Between shoulder and elbow of a robot arm runs one straight link, bonded at both ends to metal end pieces.

- Each end piece has a sleeve of Ø110.4, 25 mm long, that goes inside the link. Glue needs 0.1 mm all round.
- The link is 401 mm long. Its near end lies 130 mm from the shoulder axis.
- The payload of 118 N acts 1,300 mm from that axis. The link's bending may lower it by 0.6 mm at most.
- Peak moment is 459 N m.
- Mass: 1.1 kg at most, as the shoulder has to lift it.
- The folded forearm, Ø78, passes with its axis 132 mm to the side.
- Wires run inside. Coolant splashes the outside.
- 1,000 a year.

Stiffness for little mass calls for a wide, thin tube. Drawn 6061 tube, Ø115 × 2.5, is cut to length, faced and skimmed in the lathe, and painted once it is bonded.

Its second moment of area is 1.40 × 10⁶ mm⁴. The payload sinks 118 × (1,170³ − 769³) / (3 × 69,000 × 1.40 × 10⁶) = 0.47 mm. The mass is 884 mm² × 401 mm × 2.7 g/cm³ = 0.96 kg. The folded forearm clears it by 132 − 57.5 − 39 = 35.5 mm.

A drawn bore is not true enough for an even glue line. Both ends are therefore skimmed by 0.3 mm to Ø110.6, over 26 mm: the sleeve's length and 1 mm more. A short taper leads back to the full wall.

The skimmed wall of 2.2 mm is the weakest section, at 459,000 / 21,570 = 21 MPa, so strength is no concern. Chamfers at the ends guide the sleeves in and hold some glue.

CAD program (build123d, mm):

```python
"""Upper arm tube. Its near end, 130 mm from the shoulder axis, lies at z = 0, and z runs toward the elbow."""

import math
from build123d import *

UPPER_ARM = 613
PITCH = {2: 0.4, 3: 0.5, 4: 0.7, 5: 0.8, 6: 1.0}
EDGE_BREAK = 0.3  # on the cut edges that a hand meets
LEAD_IN = 0.5
RIM_SLANT = 15
CAP_WALL = 2
BAND_THICK = 1.8
CORD = 1.5
GROOVE_DEEP = 1.15
SEAL_SUNK = 2
INPUT_SEAL = 4
HUB_WEB = 2
BEARING_WIDE = 7
PLATE_SPIGOT = 1.5
PLATE_RIM = 6
PLATE_BOSS = 8
NOSE_GAP = 1
TUBE_SEAT_LONG = 6
TUBE_BEARING_WIDE = 4
OLDHAM_WALL = 1.5
OLDHAM_RING = 3
SUPPORT_SEAT = (7, 0.5)
RING_COLLAR = 3.3
READ_GAP = 0.5
READ_HEAD = (6, 8, 3.5)
FERRULE = 5


class Module:
    """The sizes of one size of joint module, and the levels along its axis that follow from them."""

    def __init__(self, **sizes):
        self.__dict__.update(sizes)
        self.r = self.d / 2
        self.port_r = self.r - 0.5
        self.plate_r = self.port_r - BAND_THICK
        self.neck_r = self.pilot / 2 - 1
        self.twist = 360 / self.bolts * 0.4
        self.lock_angle = -180 / self.bolts
        self.rim_top = self.rim + self.r * math.tan(math.radians(RIM_SLANT))
        self.gear_face = -self.mouth + self.seal_wide
        self.seal_floor = self.gear_face + SEAL_SUNK
        self.flange_ring_level = self.gear_face + self.flange_groove[1] / 2
        self.race_face = self.gear_face + self.spline_wide
        self.hat_face = self.race_face + self.race_wide
        self.gear_seat = self.hat_face + self.hat_thick
        self.gear_thread = self.gear_screw - self.race_wide - self.hat_thick + 2 * PITCH[self.gear_m]
        self.hub_from, self.cam_back = self.gear_face + self.hub_sunk, self.race_face + OLDHAM_WALL
        self.hub_to = self.cam_back + OLDHAM_RING + OLDHAM_WALL
        self.web = self.gear_face - self.web_thick
        self.nose, self.hub_start = self.gear_face - INPUT_SEAL, self.gear_face + 0.6
        self.tube_shoulder = self.nose - NOSE_GAP
        self.tube_foot = self.tube_shoulder - TUBE_SEAT_LONG
        self.motor_floor = self.gear_seat + self.bulkhead
        self.front_bearing = self.motor_floor - BEARING_WIDE
        self.input_seal = self.front_bearing - INPUT_SEAL - 0.5
        self.hub_end = self.input_seal - HUB_WEB
        self.pocket_floor = self.gear_seat + self.screw_ring
        self.stack_from = self.motor_floor + 1.5 + self.coil_end
        self.coil_floor = self.motor_floor + self.coil_end / 8
        self.stack_to = self.stack_from + self.stack
        self.deck = self.stack_to + self.coil_end + 3
        self.rear_bearing = self.deck - PLATE_SPIGOT
        self.rear_r = self.cap_circle / 2 + 3
        self.lead_r = self.stator_d / 2 - self.yoke - 1
        self.post_foot = self.deck + PLATE_RIM
        self.brake_foot = self.deck + PLATE_BOSS
        self.brake_top = self.brake_foot + self.brake_high
        self.brake_circle = self.brake_d - 2 * self.small_m - 1
        self.brake_seat = self.brake_foot + self.brake_screw - 1.5 * self.small_m - 0.5
        self.board = self.post_foot + self.board_post
        self.brake_back = self.brake_top - 0.5
        self.support_foot = self.brake_back - SUPPORT_SEAT[1]
        self.code_face = self.board - READ_HEAD[2] - READ_GAP
        self.sleeve_foot = self.brake_foot + self.brake_high / 2
        self.shaft_end, self.sleeve_top = self.brake_top - 0.5, self.brake_top + TUBE_BEARING_WIDE
        self.tube_end = self.code_face + RING_COLLAR
        self.cap_seat = self.post_foot + self.cap_post + CAP_WALL
        self.tube_seat, self.tube_bore = self.tube_d - 1, self.tube_d - 3
        self.hub_bore, self.rotor_seat = self.journal - 1, self.journal + 3
        self.nose_d, self.sleeve_seat, self.ring_seat = self.journal - 3, self.tube_bearing_d - 1, self.hub_bore + 3
        self.output_track = self.tube_d / 2 + 5.5
        self.tie_from = self.terminal_front + FERRULE + self.tie_behind
        self.motor_track = self.output_track + 8


LARGE = Module(  # axes 1 and 2
    name="Shoulder", d=151, port=98, mouth=82, face=97, rim=61, top=100, band=11,
    cap_r=72.5, cap_edge=6, cap_screws=6, cap_circle=132, notch=5.5, seam=True,
    wall=3.5, bulkhead=6, screw_ring=15, ribs=8, rib_wide=9, rib_circle=127, port_hub=26,
    wire_way=18, wire_notch=20, outlet_r=33, terminal_front=5.3, terminal_high=5.1, saddle=2.8, tie_behind=2,
    bolts=16, bolt_m=5, bolt_long=16, bolt_circle=136, plate=4.5, pilot=124, lock_long=16, web_thick=8,
    gear=32, ratio=120, gear_d=142, spline_d=110, cup_d=82, spline_wide=14, race_wide=24, hat_thick=3.5, hub_sunk=5,
    gear_m=5, gear_screws=12, gear_screw=35, gear_circle=132, out_screws=16, out_screw=30, out_circle=100,
    seal_in=130, seal_out=145, seal_wide=7, journal=35, bearing=6807, bearing_d=47, input_seal_d=42, nose_seal_d=42, shaft_bore=28,
    flange_ring=(87, CORD), flange_groove=(2, GROOVE_DEEP), washer_free=3, preload=30,
    tube_d=26, tube_bearing=6705, tube_bearing_d=32, heat_bridge=True, stage_back=27, stage_pitch=13.5,
    stator_d=110, stator_bore=66, stack=32, coil_end=8, yoke=4.5, watts=1000, motor_nm=3.2, shrink=0.1, lead_angle=135,
    brake_d=92, brake_high=20, brake_screw=20, release_screw=14, brake_nm=3.5, small_m=4, rear_screw=12,
    board_d=130, board_circle=114, board_post=35, cap_post=60, rated=281, peak=459, speed=178, motor_amps=22, bus_amps=8, brake_ohms=300,
    grams=dict(outer=1080, inner=730, spline=420, flex=250, wave=395, wave_hub=30, oldham=15, stator=1250, rotor=380, brake=620, disc=40, hub=30, bearing=30, seal=30, ring=40))
MEDIUM = Module(  # axis 3
    name="Elbow", d=116, port=72, mouth=65, face=77, rim=48, top=84, band=10,
    cap_r=55.5, cap_edge=6, cap_screws=4, cap_circle=100, notch=5, seam=True,
    wall=3.3, bulkhead=6, screw_ring=12.5, ribs=6, rib_wide=9, rib_circle=97, port_hub=16,
    wire_way=14, wire_notch=16, outlet_r=29, terminal_front=5.3, terminal_high=5.1, saddle=2.8, tie_behind=4,
    bolts=12, bolt_m=5, bolt_long=14, bolt_circle=101, plate=3.5, pilot=90, lock_long=16, web_thick=8,
    gear=25, ratio=100, gear_d=110, spline_d=85, cup_d=63, spline_wide=10, race_wide=20.5, hat_thick=3.5, hub_sunk=3.8,
    gear_m=4, gear_screws=12, gear_screw=30, gear_circle=102, out_screws=16, out_screw=25, out_circle=77,
    seal_in=100, seal_out=112, seal_wide=5, journal=25, bearing=6805, bearing_d=37, input_seal_d=33, nose_seal_d=30, shaft_bore=19,
    flange_ring=(67, CORD), flange_groove=(2, GROOVE_DEEP), washer_free=2, preload=34,
    tube_d=18, tube_bearing=6703, tube_bearing_d=23, heat_bridge=True, stage_back=27, stage_pitch=13.5,
    stator_d=82, stator_bore=48, stack=25, coil_end=6, yoke=3.5, watts=600, motor_nm=1.9, shrink=0.09, lead_angle=120,
    brake_d=68, brake_high=17, brake_screw=16, release_screw=10, brake_nm=1.9, small_m=4, rear_screw=12,
    board_d=100, board_circle=84, board_post=30, cap_post=45, rated=140, peak=204, speed=237, motor_amps=15, bus_amps=4, brake_ohms=380,
    grams=dict(outer=510, inner=330, spline=170, flex=130, wave=140, wave_hub=19, oldham=11, stator=560, rotor=170, brake=290, disc=16, hub=19, bearing=22, seal=16, ring=26))
UPPER_TUBE = 115
UPPER_WALL = 2.5
LAP = 25
LAP_SKIM = 0.3
SHOULDER_FITTING = 32
ELBOW_FITTING = MEDIUM.band
UPPER_TUBE_LONG = UPPER_ARM - LARGE.port - SHOULDER_FITTING - MEDIUM.port - ELBOW_FITTING


def half_section(corners):
    """The sketch of a round piece. A corner is (r, z), (r, z, "C", chamfer) or (r, z, "R", radius)."""
    with BuildSketch(mode=Mode.PRIVATE) as sketch:
        with BuildLine():
            Polyline(*[c[:2] for c in corners], close=True)
        make_face()
        for r, z, kind, size in (c for c in corners if len(c) == 4):
            (chamfer if kind == "C" else fillet)(sketch.vertices().sort_by_distance((r, z, 0))[0], size)
    return sketch.sketch


def revolved(corners, mode=Mode.ADD, on=Plane.XY):
    revolve(on.location * (Plane.XZ * half_section(corners)), Axis(on.origin, on.z_dir), mode=mode)


def tube_section(d, wall, long):
    """Drawn tube, skimmed at both ends for the bonded laps. Against a fitting's shoulder the glue fills the broken edge."""
    r, bore, seat, deep = d / 2, d / 2 - wall, d / 2 - wall + LAP_SKIM, LAP + 1
    return [(seat, 0, "C", LEAD_IN), (r, 0, "C", EDGE_BREAK), (r, long, "C", EDGE_BREAK), (seat, long, "C", LEAD_IN), (seat, long - deep), (bore, long - deep - 1), (bore, deep + 1), (seat, deep)]


with BuildPart() as tube:
    revolved(tube_section(UPPER_TUBE, UPPER_WALL, UPPER_TUBE_LONG))

result = tube.part
```
